- Distance piece between a robot's tool flange and a suction gripper.
- Datum: the flange's face, ISO 9409-1-50-4-M6, with a 31.5 mm recess, four M6 on a 50 mm circle and a 6 mm pin at 25 mm radius.
- The gripper's 8 mm plate begins 174 mm below and is screwed on from underneath, by four M6 on a 54 mm circle, one of them at the pin's angle.
- The screws into the robot must be reachable from the gripper's end before its plate is on.
- Worst bending moment at the datum: 100 Nm, with a carton held out level. Every gram counts against the payload.
- Number: 300 a year.

The screw circle at the top decides the tube. M6 heads, 10 mm wide, on a 50 mm circle leave a radius of 20 mm, so the tube is 38 mm across and clears them by 1 mm. A 25 mm bore saves weight. At 100 Nm the stress is 100 000 / 4380 = 23 MPa, low for 6061.

Both ends carry 8 mm flanges, 63 mm at the robot and 70 mm at the gripper. A 31.5 mm spigot, 4 mm high, centres the top, and a 6.1 mm hole takes the pin.

The lower flange has four 10.6 mm holes in line with the upper screws, so heads and key pass straight through. Its own four M6 threads lie between them, turned by 45°. Turned from one bar, both faces stay parallel and there is no weld to straighten.

The model, in CadQuery:

```python
"""Stem."""

import cadquery as cq

STOCK_FIT = 0.04
STEM_D, STEM_L, STEM_FLANGE = 40, 174, 8
CLEAR_M6 = 6.6
CHAMFER = 0.5

pilot, r, z = (31.5 - STOCK_FIT) / 2, STEM_D / 2 - 1, -STEM_L

profile = [
    (12.5, 4),
    (pilot - CHAMFER, 4),
    (pilot, 4 - CHAMFER),
    (pilot, 0),
    (31.5 - CHAMFER, 0),
    (31.5, -CHAMFER),
    (31.5, -STEM_FLANGE),
    (r, -STEM_FLANGE),
    (r, z + STEM_FLANGE),
    (35, z + STEM_FLANGE),
    (35, z + CHAMFER),
    (35 - CHAMFER, z),
    (12.5, z),
]

top = cq.Workplane("XY")
bottom = cq.Workplane("XY", origin=(0, 0, z))

result = (
    cq.Workplane("XZ")
    .polyline(profile)
    .close()
    .revolve(360, (0, 0, 0), (0, 1, 0))
    # ISO 9409-1-50-4-M6
    .copyWorkplane(top)
    .polarArray(50 / 2, 45, 360, 4)
    .circle(CLEAR_M6 / 2)
    .cutBlind(-STEM_FLANGE)
    # tool pin
    .copyWorkplane(top)
    .pushPoints([(25, 0)])
    .circle(6.1 / 2)
    .cutBlind(-STEM_FLANGE)
    # access to the tool screws
    .copyWorkplane(bottom)
    .polarArray(50 / 2, 45, 360, 4)
    .circle(10.6 / 2)
    .cutBlind(STEM_FLANGE)
    # stem screws, M6; threads are plain, at the major diameter
    .copyWorkplane(bottom)
    .polarArray(27, 0, 360, 4)
    .circle(6 / 2)
    .cutBlind(STEM_FLANGE)
)
```
